- Swaps two 300 mm wafers between a prealigner and a microscope's chuck: it swings in under both by 79°, lifts 20 mm, turns half round, lowers and swings back.
- Datum: its turning axis and the wafers' backs. Wafer centres lie 230 to either side; angles count from there, in the way it swings in.
- Hub: 52 across, top 8.5 below the wafers, vacuum ports 6 either side of the axis, at −42° and 138°. Four M4 threads for the arm's screws on a 38 mm circle, the first at 79°.
- Chuck pads, 44 across: at radius 164 and −20°, 230 and +24°, 323 and −4°. Collars round them lie 10 below the wafer.
- Prealigner's turntable: 50 across, at radius 230.
- Four suction cups a wafer: foot 10 across, 0.8 deep; lip 12 across, 1.1 above the arm.
- Load: 0.13 kg at each end, 180° a second. Each end has its own vacuum.
- Cleanroom; 25 a year.

The arm enters sideways, so whatever reaches under a wafer must follow circles that miss the pads. Each end has two curved fingers, at radii 190 to 204 and 265 to 285. They pass the chuck's pads with at least 3.6 mm to spare, but the turntable with only 1.

A palm joins the fingers at their trailing side, and a spine at −42° leads to the hub, clear of the inner pad. It narrows from 60 to 46 mm. The palm's 56 mm window saves about 40 g an end.

Of the 10 mm over the collars, the arm takes 6. That leaves 1.5 below it and 1.4 over the cups.

It is milled from 7075 plate, which takes a knock without staying bent better than 6061. Vacuum channels 3 wide and 0.9 deep are cut from below, with a 10 mm rebate for a closing foil. The inner finger's 14 mm leaves 2 beside that foil.

The model, in CadQuery:

```python
"""Exchange arm. A broad spine with a palm and two curved fingers at each end, which swing in under the wafers.

The origin lies on the turning axis, at the floor: the wafers' backs are at z = 956.
"""

import itertools
import math
import cadquery as cq

CLEARANCE = {3: 3.4, 4: 4.5, 5: 5.5, 6: 6.6, 8: 9, 10: 11}
SUNK_HEAD = 1.12  # radius of a countersunk head, in diameters of its screw
CHANNEL, FOIL = (3, 0.9), (10, 0.3)  # width and depth of a vacuum channel and of the strip that closes it
PAD_D = 10
PAD_SUNK = 0.8
PAD_HOLE = 1.5
EXCHANGE_RADIUS = 230
EXCHANGE_PARKED = -79
EXCHANGE_ARM_Z = (947.5, 953.5)
EXCHANGE_PORT = 6
FINGERS, FINGER_SWEEP, PAD_ANGLE = [(190, 204), (265, 285)], (-35, 20), 17  # radii of the fingers that pass between the chuck's pads
SPINE_ANGLE, SPINE_WIDTH, SPINE_TAPER = -42, 60, 14  # the spine passes beside the chuck's inner pad; its back edge draws in toward the palm
PALM_END, PALM_WINDOW = -4, (-23.5, 56)  # the angle as far as which the palm ties the fingers together; its window's angle and diameter

low, high = EXCHANGE_ARM_Z


def pm(half, middle=0):
    """The two places that lie half to each side of the middle."""
    return (middle - half, middle + half)


def polar(radius, angle):
    return (radius * math.cos(math.radians(angle)), radius * math.sin(math.radians(angle)))


def stroke(width, a, b, height):
    """A round-ended stroke from one point to another, raised from the arm's underside."""
    angle = math.degrees(math.atan2(b[1] - a[1], b[0] - a[0]))
    return (
        cq.Workplane("XY", origin=((a[0] + b[0]) / 2, (a[1] + b[1]) / 2, low))
        .slot2D(math.dist(a, b) + width, width, angle)
        .extrude(height)
    )


def curved_stroke(radii, start, end, height):
    """A round-ended stroke between two radii, from one angle to another, raised from the arm's underside."""
    inner, outer = radii
    middle, r, halfway = (inner + outer) / 2, (outer - inner) / 2, (start + end) / 2

    def tip(angle, way):
        (x, y), (u, v) = polar(middle, angle), polar(r, angle + way)
        return (x + u, y + v)

    return (
        cq.Workplane("XY", origin=(0, 0, low))
        .moveTo(*polar(outer, start))
        .threePointArc(polar(outer, halfway), polar(outer, end))
        .threePointArc(tip(end, 90), polar(inner, end))
        .threePointArc(polar(inner, halfway), polar(inner, start))
        .threePointArc(tip(start, -90), polar(outer, start))
        .close()
        .extrude(height)
    )


EXCHANGE_PADS = [polar(sum(finger) / 2, end + a) for end in (0, 180) for finger in FINGERS for a in pm(PAD_ANGLE)]


def exchange_channels(width, depth):
    """The way of the vacuum to one end of the arm: along the spine, across the palm, and round both fingers to their cups."""
    inner, outer = [sum(finger) / 2 for finger in FINGERS]
    port, near, far = polar(EXCHANGE_PORT, SPINE_ANGLE), polar(inner, FINGER_SWEEP[0] - 3), polar(outer, FINGER_SWEEP[0])
    way = stroke(width, port, near, depth).union(stroke(width, near, far, depth))
    for radius, start in ((inner, FINGER_SWEEP[0] - 3), (outer, FINGER_SWEEP[0])):
        way = way.union(curved_stroke(pm(width / 2, radius), start, PAD_ANGLE, depth))
    return way


(inside, inner), (outer, outside), half = *FINGERS, SPINE_WIDTH / 2
thickness = high - low

# Spine
end = [(0, -half), (EXCHANGE_RADIUS, SPINE_TAPER - half), (EXCHANGE_RADIUS, half)]
arm = (
    cq.Workplane("XY", origin=(0, 0, low))
    .polyline([*end, *[(-u, -v) for u, v in end]])
    .close()
    .extrude(thickness)
    .rotate((0, 0, 0), (0, 0, 1), SPINE_ANGLE)
)

# Palms and fingers
for turn in (0, 180):
    arm = arm.union(curved_stroke((inside, outside), FINGER_SWEEP[0] + turn, PALM_END + turn, thickness))
    arm = arm.cut(curved_stroke((inner, outer), PALM_END + turn, FINGER_SWEEP[1] + turn, thickness))
    for finger in FINGERS:
        arm = arm.union(curved_stroke(finger, PALM_END + turn, FINGER_SWEEP[1] + turn, thickness))
    window = (
        cq.Workplane("XY", origin=(0, 0, low))
        .moveTo(*polar((inside + outside) / 2, PALM_WINDOW[0] + turn))
        .circle(PALM_WINDOW[1] / 2)
        .extrude(thickness)
    )
    arm = arm.cut(window)

# Pad seats
top = cq.Workplane("XY", origin=(0, 0, high))
arm = arm.copyWorkplane(top).pushPoints(EXCHANGE_PADS).cboreHole(PAD_HOLE, PAD_D, PAD_SUNK)

# Vacuum channels and the strips that close them
for (width, depth), half_turn in itertools.product((CHANNEL, FOIL), (0, 180)):
    arm = arm.cut(exchange_channels(width, depth).rotate((0, 0, 0), (0, 0, 1), half_turn))

# Countersunk M4 screws
arm = (
    arm.copyWorkplane(top)
    .polarArray(38 / 2, -EXCHANGE_PARKED, 360, 4)
    .cskHole(CLEARANCE[4], 2 * SUNK_HEAD * 4, 90)
)

result = arm
```
